On each flank of a small four-wheeled rover, one piece carries the pivots of the front and the rear leg. The same piece must fit left and right. Twenty are needed a year.

Datum: x along the rover from the rear pivot, h upward from the chassis datum, depth outward from the chassis side.

- Chassis side: a flat face at depth 0, with M3 nuts at x = ±12 and ±32, h = 19.5, and a 6.5 mm hole at x = −40, h = 22 for the head of the front rod's screw.
- Leg pins: M5 shanks at x = −40, h = 22 (front) and x = 0, h = −37 (rear). Their collars seat at depth 55.
- Behind each pin stands a 10 mm rod, cut to length, into which the pin screws. The front rod is held from the chassis end by an M3 screw; the rear one runs across to the other flank.
- A cross post inside the chassis is screwed up with M3 at x = 40, h = 22.
- Load: a turn on the spot puts 2.8 N m across the front pin's axis.
- Use is dry, with knocks from stones.

The pins stand 55 mm off the chassis, so the piece is a channel: a short flange on the chassis, a roof, and a deep outer flange for the pivots. I bend it from 3 mm 5052-H32, with 4 mm inside radii. At twenty a year that needs no special tooling.

With the front rod clamped between the flanges, 2.8 N m becomes two forces of 54 N in their planes, 52 mm apart. The sheet then hardly has to resist tilting at the hole.

The outer flange runs down to a rounded apex for the rear pivot. A triangular window lightens it and leaves arms about 9 mm wide.

The outline and hole pattern are symmetrical about x = 0, so one piece fits both flanks, and one rear ear stays without a leg. That ear's 5.1 mm hole lets a driver reach the cross post's screw. The ear holes end only 2.5 mm from the bend, so all holes are drilled in a jig after bending. The window and the notches beside the ears end 3 to 4 mm from it, so they are milled out after bending too.

The model, in build123d:

```python
"""Link joint. A channel: its short flange lies on the chassis, its triangular flange carries both legs. It fits either side.

Depth runs toward -y, from the chassis side at y = 0. SIDE_IN, SIDE_OUT, LEG_Y, BUSH_Y and JOINT_Y count from the rover's middle."""

from build123d import *

M3_CLEAR = 3.4
FRONT_PIVOT, REAR_PIVOT = (-40, 22), (0, -37)
BUSH_BOSS = 8
PIN_COLLAR = 3
PIN_HOLE = 5.1
SIDE_IN, SIDE_THICK = 31, 2
SIDE_OUT = SIDE_IN + SIDE_THICK
LEG_Y = 99
BUSH_Y = LEG_Y - BUSH_BOSS
JOINT_Y = BUSH_Y - PIN_COLLAR
JOINT_SCREWS = [(x, 19.5) for x in (-32, -12, 12, 32)]
JOINT_POST = (-FRONT_PIVOT[0], FRONT_PIVOT[1])  # a cross post ties the link joints together; its screws are driven through the empty rear ears
JOINT_THICK, JOINT_RADIUS = 3, 4
JOINT_TOP, JOINT_HALF, JOINT_FOOT = 34, 47, 14
JOINT_FLAT = JOINT_TOP - JOINT_THICK - JOINT_RADIUS
JOINT_EDGE = [(JOINT_HALF, JOINT_FLAT, 0), (JOINT_HALF, 7.5, 5.5), (30.5, 24.5, 1)]
JOINT_APEX = (0, -50, 5)
JOINT_PIVOTS = [FRONT_PIVOT, REAR_PIVOT, JOINT_POST]  # the rear ear stays empty
JOINT_HOLES = [*JOINT_SCREWS, FRONT_PIVOT, JOINT_POST]  # in the short flange
JOINT_WINDOW = [(-20, 23.5, 1.25), (0, -26, 1.25), (20, 23.5, 1.25)]


def outline(corners, plane=Plane.XY):
    """A closed outline through (u, v, corner radius) or (u, v)."""
    with BuildSketch() as sketch:
        Polygon(*[corner[:2] for corner in corners], align=None)
        for u, v, *radius in corners:
            if any(radius):
                fillet(sketch.vertices().sort_by_distance((u, v, 0))[0], radius[0])
    face = sketch.face()
    return plane * (face if face.normal_at().Z > 0 else -face)


def bent_section(corners, thick, radius, plane):
    """The section of a sheet whose outside runs anticlockwise through right-angled corners."""
    points = [Vector(*corner) for corner in corners]
    inward = [(b - a).normalized().rotate(Axis.Z, 90) * thick for a, b in zip(points, points[1:])]
    shifts = [inward[0], *(a + b for a, b in zip(inward, inward[1:])), inward[-1]]
    inside = [point + shift for point, shift in zip(points, shifts)]
    with BuildSketch() as sketch:
        with BuildLine():
            FilletPolyline(*points, radius=radius + thick)
            FilletPolyline(*inside, radius=radius)
            Line(points[0], inside[0])
            Line(points[-1], inside[-1])
        make_face()
    return plane * sketch.face()


def across(y):
    """The plane at y on which sketches are drawn as (x, z); it extrudes toward -y."""
    return Plane.XZ.offset(-y)


reach = JOINT_Y - SIDE_OUT
with BuildPart() as joint:
    corners = [(0, JOINT_FOOT), (0, JOINT_TOP), (-reach, JOINT_TOP), (-reach, JOINT_FLAT - 1)]
    extrude(bent_section(corners, JOINT_THICK, JOINT_RADIUS, Plane.YZ), JOINT_HALF, both=True)
    fillet(joint.edges().filter_by(Axis.Y).group_by(Axis.Z)[0], 2)
    flange = across(JOINT_THICK - reach)
    extrude(outline([*JOINT_EDGE, JOINT_APEX, *[(-x, h, r) for x, h, r in reversed(JOINT_EDGE)]], flange), JOINT_THICK)
    extrude(outline(JOINT_WINDOW, flange), JOINT_THICK, mode=Mode.SUBTRACT)
    with BuildSketch(flange):
        with Locations(*JOINT_PIVOTS):
            Circle(PIN_HOLE / 2)
    extrude(amount=JOINT_THICK, mode=Mode.SUBTRACT)
    with BuildSketch(Plane.XZ):
        with Locations(*JOINT_HOLES):
            Circle(M3_CLEAR / 2)
    extrude(amount=JOINT_THICK, mode=Mode.SUBTRACT)

result = joint.part
```
